Three gears run in a gap 17.3 mm wide between a sheller's bearing stand and a flat back plate of 1.2 mm aluminium 5052. Fingers must be kept out all round the gap's edge. The piece belongs to the back plate and comes off with it.

From the large gear's axis (back and up positive), outside diameters are:
- large gear, 102 mm, at 0, 0
- pinion, 30 mm, at 61.6, -13.1
- pinion, 30 mm, at -44.8, 44.3

The stand closes the other side. Its edge runs up the front at -78, along the top at 65 back to 45, slopes down to 85 at axis height, and goes straight down from there. A frame rail lies below, its top at -57.

There is grease inside and hose water outside. No load but knocks. 300 a year.

What is wanted is a wall that follows the stand's outline, just inside it, so that the stand itself closes the end. I fold one strip with three bends: up the front at -65, along the top at 64 as far as 43, down the slope to 83 at axis height, then straight down to -55. The rail closes the bottom to within 2 mm.

The nearest gear is the front pinion, with about 4 mm of clearance to the front and the top.

The strip is 15.5 mm wide. From the back plate that leaves a slot of 1.8 mm at the stand: too narrow for a finger, yet the two never touch when the plate is bolted up.

It is aluminium 5052, 1.21 mm thick, so that it can be welded to the back plate. The bends have an inside radius equal to the thickness. The two are then powder-coated together.

CAD program (OpenSCAD, mm):

```openscad
// Gear shroud. Runs round the three gears, from the back plate to the stand.
//
// x runs back, z up, and y from the back plate toward the stand; the large gear's axis is at x -55, z 677.

$fn = 96;

SHEET = 1.21;
BEND_R = 1.21;
TOP_Z = 620;
LOWER = [-55, 677];  // the large gear's axis, [x, z]
STAND_TOP = 742;
SHROUD_W = 15.5;
SHROUD_Y = [-120, -12, 28];
SHROUD_Z = [TOP_Z + 2, STAND_TOP - 1];

front = SHROUD_Y[0];
ridge = SHROUD_Y[1];
back = SHROUD_Y[2];
bottom = SHROUD_Z[0];
top = SHROUD_Z[1];

run_on = 5;  // length of the block below the bottom, trimmed off the shroud

// Outline, in x and z, of the block under the sheet's middle line, grown by offset
module block(offset) {
    foot = bottom - run_on;
    mid_r = BEND_R + SHEET / 2;
    offset(r = mid_r + offset)
        offset(delta = -mid_r)
            polygon([[front, foot], [front, top], [ridge, top], [back, LOWER[1]], [back, foot]]);
}

translate([0, SHROUD_W, 0])
    rotate([90, 0, 0])
        linear_extrude(height = SHROUD_W)
            difference() {
                block(SHEET / 2);
                block(-SHEET / 2);
                // open, square-cut bottom
                translate([front - SHEET, bottom - 2 * run_on])
                    square([back - front + 2 * SHEET, 2 * run_on]);
            }
```
